In a drone's motor, 42 magnets, 2 mm thick and 20 mm high, turn round a stator. This ring holds them from outside and closes their magnetic circuit. The magnets' outside is 100.95 mm across. The ring is carried by an aluminium bell with a spigot, also 100.95 mm across and 4 mm high, above a shoulder that ends at 104 mm. The magnets begin 7 mm above that shoulder, and a fixed flange lies 38 mm above it. The rotor reaches 3,480 rpm and 7 N m, with a 0.5 mm air gap to the stator. Washing spray passes through the motor. Yearly need: 800.

The ring must lead flux, so it is mild steel, S235; aluminium or common stainless would not do it. It is turned, bore and faces together, because the air gap is only 0.5 mm, and nickel-plated against the spray.

The bore is 101 mm, which leaves 0.05 mm on the diameter for the glue on magnets and spigot. The outside is flush with the bell at 104 mm, so the wall is 1.5 mm. Half of each magnet's flux, some 3 mm wide, turns through that wall, so the steel sees about twice the magnets' field. That is near saturation, and I would not go thinner.

Strength is no concern: at 3,480 rpm the ring's own hoop stress is about 3 MPa, and the magnets add about 2.

It is 33 mm high. It covers spigot and magnets, runs 6 mm past them, and stays 5 mm clear of the fixed flange. Edges are broken by 0.3 mm.

CAD program (CadQuery, mm):

```python
"""Flux ring."""

import cadquery as cq

MOTOR_D = 104
STATOR_D = 96
MAGNET_T = 2
AIR_GAP = 0.5
RING_BORE, RING_H = STATOR_D + 2 * (AIR_GAP + MAGNET_T), 33
bore = RING_BORE
outside = MOTOR_D
length = RING_H
edge = 0.3

result = (
    cq.Workplane("XY")
    .circle(outside / 2)
    .circle(bore / 2)
    .extrude(length)
    .edges("%CIRCLE")
    .chamfer(edge)
)
```
